- Job: inner wall and floor of the connector box behind a welding robot's base; it fixes the box to the base and holds the cables where they enter.
- Datum: the base's flat rear flange, its centre line, and the workshop floor under the base, from which all heights count. The box's underside lies at height 6.
- Base: four M6 screws, 100 mm either side, at heights 30 and 108. An M5 earth screw sits at 100 to the right, seen from the lid, height 70. It holds a cable lug 10 mm across against the wall.
- Hood: a U-shaped steel cover, 280 mm wide inside, its roof's underside at height 161. It is welded on.
- Lid: its inner face lies 77 mm behind the flange. Its lower edge takes three M4 screws at height 17, at the middle and 110 to each side.
- Cables: two split grommets, 46 × 36 mm at their 2 mm wide grooves, centred 30 to each side at height 50. Motor plugs up to 32 mm across must pass.
- Dry workshop with grinding dust. Painted black. 300 a year.

The piece has to join three planes: the base flange, the box floor and the lid. One 2 mm DC01 blank does this with two bends, so wall, floor and lid lip need no joints between them. Laser cutting suits the windows and holes, and 2 mm is what the grommets grip.

The blank is 279.4 mm wide and goes between the hood's sides, where its edges are welded. The hood is 280 mm wide inside and its roof's underside lies at 161; a blank of just those sizes would have no play, and a hood folded slightly narrow would not go on. So the wall's top edge lies at 160.7, and each side and the top have 0.3 mm of play, which the weld bridges. The floor runs 77 mm back to the lid's plane, and an 18 mm lip turns up there. Three self-clinching M4 nuts go into the lip, because 2 mm of sheet holds too little thread. They sit at height 17, clear of the bend.

The two 46 × 36 windows have 8 mm corners and let the 32 mm plugs through before the split grommets close round the cables. Plain clearance holes take the base and earth screws. Paint under the earth lug would cut the box off from earth, so a circle of 14 mm round that hole is masked on the inner face before painting. This leaves 2 mm of bare steel round the 10 mm lug, which gets a film of grease against rust once the screw is tight. Inside bend radii are 2 mm, equal to the sheet.

The part in CadQuery (millimetres):

```python
"""Box front. x runs back from the robot's waist axis, and the base's flange lies at x = 217; y runs from the centre line to the right, seen from the lid; z runs up from the workshop floor."""

import cadquery as cq

CLEARANCE = {2.5: 2.9, 3: 3.4, 4: 4.5, 5: 5.5, 6: 6.6, 8: 9, 10: 11}
CLINCH = {3: (4.2, 6.3, 1.5), 4: (5.4, 7.9, 2)}  # self-clinching nuts: hole, body, height


def grid(us, vs):
    return [(u, v) for u in us for v in vs]


DUCT_END = 217
BOX_SHEET = 2
BOX_SCREWS = grid((-100, 100), (30, 108))
EARTH_SCREW = [(100, 70)]  # bonds box and base; the inner face is masked 14 round its hole, so that no paint lies under the lug
BOX_HALF, BOX_BOTTOM, BOX_TOP, BOX_BACK, BOX_LIP = 142, 6, 163, 294, 18
HOOD_PLAY = 0.3  # between this piece and the hood, at each side and at the top
LID_SCREWS = grid((-110, 0, 110), (BOX_BOTTOM + 11,))
GRIP_Y, GRIP_Z, GRIP_WINDOW = 30, 50, (46, 36)  # the motors' plugs pass through these windows


def make_box_front():
    half, top = BOX_HALF - BOX_SHEET - HOOD_PLAY, BOX_TOP - BOX_SHEET - HOOD_PLAY
    profile = [
        (DUCT_END, top),
        (DUCT_END, BOX_BOTTOM),
        (BOX_BACK, BOX_BOTTOM),
        (BOX_BACK, BOX_BOTTOM + BOX_LIP),
        (BOX_BACK - BOX_SHEET, BOX_BOTTOM + BOX_LIP),
        (BOX_BACK - BOX_SHEET, BOX_BOTTOM + BOX_SHEET),
        (DUCT_END + BOX_SHEET, BOX_BOTTOM + BOX_SHEET),
        (DUCT_END + BOX_SHEET, top),
    ]
    windows = (
        cq.Sketch()
        .push([(-GRIP_Y, GRIP_Z), (GRIP_Y, GRIP_Z)])
        .rect(*GRIP_WINDOW)
        .reset()
        .vertices()
        .fillet(8)
    )
    flange = cq.Workplane("YZ", origin=(DUCT_END, 0, 0))
    lip = cq.Workplane("YZ", origin=(BOX_BACK - BOX_SHEET, 0, 0))
    return (
        cq.Workplane("XZ")
        .polyline(profile)
        .close()
        .extrude(half, both=True)
        # bends, inside and outside
        .edges("|Y")
        .filter(lambda e: abs(e.Center().z - BOX_BOTTOM - BOX_SHEET) < 0.01)
        .fillet(2)
        .edges("|Y")
        .filter(lambda e: abs(e.Center().z - BOX_BOTTOM) < 0.01)
        .fillet(2 + BOX_SHEET)
        # upper corners
        .edges("|X and >Z")
        .fillet(5)
        .copyWorkplane(flange)
        .placeSketch(windows)
        .cutBlind(BOX_SHEET)
        .copyWorkplane(flange)
        .pushPoints(BOX_SCREWS)
        .circle(CLEARANCE[6] / 2)
        .cutBlind(BOX_SHEET)
        .copyWorkplane(flange)
        .pushPoints(EARTH_SCREW)
        .circle(CLEARANCE[5] / 2)
        .cutBlind(BOX_SHEET)
        .copyWorkplane(lip)
        .pushPoints(LID_SCREWS)
        .circle(CLINCH[4][0] / 2)
        .cutBlind(BOX_SHEET)
    )


result = make_box_front()
```
